Behind a robot's tool flange sits a small room for electronics; this part encloses it and joins the flange to the last joint. Datum: the joint's mouth, z toward the tool, angles anticlockwise seen from the joint.

1. Joint: Ø63.96 spigot, 14 long. Eight radial M2.5 countersunk screws at z = 3.15, from 22.5°, and one at z = 11, 0°. A 7 mm band covers the eight, on Ø70.
2. Tool flange: seats at z = 39.5 with a Ø39.96 pilot, 5 long. Four M3 screws from inside, on a 50 mm circle from 22.5°. A 4 mm dowel at 0° on that circle sets its angle.
3. Circuit board: Ø58, on three posts with M2.5 studs, 3 long, at radius 25 and 50°, 170° and 270°.
4. Connector: M10 × 0.75 thread with an 11 mm hexagon, at 90°, z = 25.
5. Peak torque 28 N m; splashes; 600 a year.

Everything here is round about one axis, so the body is turned from 6061-T6, then drilled, slotted and painted outside. Its bores, seats and threads are masked: a 0.05 mm coat would take 0.1 mm off bores that have only 0.04 mm of play. It is a cup, Ø73.5 outside and Ø62 inside, with a 6 mm floor.

The floor's Ø40 bore centres the tool flange. A dowel in a round hole would fight that pilot, so it enters a radial slot, 5 × 4.04 mm, and sets only the angle.

The posts' holes are blind: 4.6 mm deep in the 6 mm floor, which leaves the flange's seat unbroken there.

The connector needs a flat seat on a round wall. A Ø13 spot face clears its hexagon's 12.7 mm corners and leaves 5 mm of wall, more than six turns of thread.

At the joint the wall steps down to a Ø70 lip for the band. A shallow groove runs round the outside 15.5 mm from the mouth.

Bare metal seams would let splashes in: under the floor, where the screw holes, the slot and the bore lead inside from the tool flange's seat, and through the 0.04 mm of play round the joint's spigot. Neutral-cure silicone sealant, which gives off no acid to corrode the board, closes both. A thin film covers the whole of the flange's seat, because the tool's bolt holes come through the flange to it, and a 1 mm bead lies on the step at the bottom of the spigot's seat. Both are laid as the joints are closed, and afresh whenever one is opened. The nine screws' threads run right through the spigot's wall, so they go in with threadlocker, which seals them.

The model, in OpenSCAD:

```openscad
// Tool body, in the last joint's own frame: z points away from the tool, and the joint's mouth lies at z = -46.5.

$fn = 96;
eps = 0.01;

PITCH = [[2, 0.4], [2.5, 0.45], [3, 0.5], [6, 1]];
CLEARANCE = [[2, 2.2], [2.5, 2.7], [3, 3.4]];
CSK_HEAD = [[2.5, 5.6], [3, 6.72]];
LEAD_IN = 0.5;
EDGE = 0.3;
SLIP = 0.04;

// The small joint
port_d = 73;
nose = 44.5;
lip = 7;
gap = 2;
lip_d = 70;
seat_d = 64;
seat = 14;
screw = 2.5;
screws = 8;

nose_d = port_d + 0.5;
output = nose + gap;
screw_z = -lookup(screw, CSK_HEAD) / 2 - 0.35;

LOCATING = 2.5;  // the locating screw lies behind the band; the others under it
LOCATING_BEHIND = 4;
CSK_SUNK = 0.1;
TOOL_END = -86;
TOOL_SEAM = -62;
CONNECTOR_Z = -71.5;
CONNECTOR_AT = 90;
CONNECTOR_THREAD = 10;
CONNECTOR_SPOT = 13;
FLANGE_CIRCLE = 50;
TOOL_FLOOR = 6;
TOOL_ROOM_D = 62;
TOOL_PILOT = 40;
TOOL_SCREWS = 4;
TOOL_SCREW_AT = 22.5;
TOOL_POST_ANGLES = [50, 170, 270];
TOOL_POST_TAP = 3.8;
TOOL_POST_DRILL = 4.6;
TOOL_DOWEL = 4;
TOOL_SLOT = [5, TOOL_DOWEL + SLIP];  // radial: the pilot centres the flange, and the dowel only clocks it

floor_z = TOOL_END + TOOL_FLOOR;
r = nose_d / 2;
mouth = -output;

// A flat-bottomed hole from the current place downward.
module sink(d, depth) {
    translate([0, 0, -depth]) cylinder(d = d, h = depth + eps);
}

module tapped(size, depth, drilled) {
    sink(size, depth);
    sink(size - lookup(size, PITCH), drilled);
}

module polar(r, angle, z = 0) {
    rotate([0, 0, angle]) translate([r, 0, z]) children();
}

// A place on a round face, its z pointing outward.
module radial(r, angle, z) {
    polar(r, angle, z) rotate([0, 90, 0]) children();
}

// A 90 degree countersink with its hole downward, and room for the head above.
module countersunk(size, depth) {
    hole_r = lookup(size, CLEARANCE) / 2;
    head_r = lookup(size, CSK_HEAD) / 2 + CSK_SUNK + 0.1;
    rotate_extrude()
        polygon([[0, -depth], [hole_r, -depth], [hole_r, hole_r - head_r],
                 [head_r, 0], [head_r, 2], [0, 2]]);
}

module cut_seat() {
    rotate_extrude($fn = 192)
        polygon([[0, eps], [seat_d / 2 + LEAD_IN, eps], [seat_d / 2 + LEAD_IN, 0],
                 [seat_d / 2, -LEAD_IN], [seat_d / 2, -seat], [0, -seat]]);
    for (k = [0 : screws - 1])
        radial(lip_d / 2 + 0.1, 360 * (k + 0.5) / screws, screw_z)
            countersunk(screw, (lip_d - seat_d) / 2 + 0.5);
    radial(port_d / 2 + 0.1, 0, -lip - LOCATING_BEHIND)
        countersunk(LOCATING, (port_d - seat_d) / 2 + 0.5);
}

module slot(length, width) {
    hull()
        for (side = [-1, 1])
            translate([side * (length - width) / 2, 0]) circle(d = width);
}

difference() {
    rotate_extrude($fn = 192)
        polygon([
            [TOOL_PILOT / 2, TOOL_END + LEAD_IN], [TOOL_PILOT / 2 + LEAD_IN, TOOL_END],
            [r - 1, TOOL_END], [r, TOOL_END + 1],
            [r, TOOL_SEAM - EDGE], [r - EDGE, TOOL_SEAM - EDGE],
            [r - EDGE, TOOL_SEAM + EDGE], [r, TOOL_SEAM + EDGE],
            [r, mouth - lip], [lip_d / 2, mouth - lip],
            [lip_d / 2, mouth], [TOOL_ROOM_D / 2, mouth],
            [TOOL_ROOM_D / 2, floor_z], [TOOL_PILOT / 2, floor_z]
        ]);

    // silicone sealant keeps splashes out: a 1 mm bead on this seat's step, and a thin film between the floor and the tool flange
    translate([0, 0, mouth]) cut_seat();

    for (k = [0 : TOOL_SCREWS - 1])
        polar(FLANGE_CIRCLE / 2, TOOL_SCREW_AT + 360 * k / TOOL_SCREWS, floor_z)
            sink(lookup(3, CLEARANCE), TOOL_FLOOR + eps);

    for (a = TOOL_POST_ANGLES)
        polar(FLANGE_CIRCLE / 2, a, floor_z)
            tapped(2.5, TOOL_POST_TAP, TOOL_POST_DRILL);

    polar(FLANGE_CIRCLE / 2, 0, TOOL_END - eps)
        linear_extrude(TOOL_FLOOR + 2 * eps) slot(TOOL_SLOT[0], TOOL_SLOT[1]);

    radial(nose_d / 2 - 0.75, CONNECTOR_AT, CONNECTOR_Z) {
        cylinder(d = CONNECTOR_SPOT, h = 2);
        sink(CONNECTOR_THREAD, 8);
    }
}
```
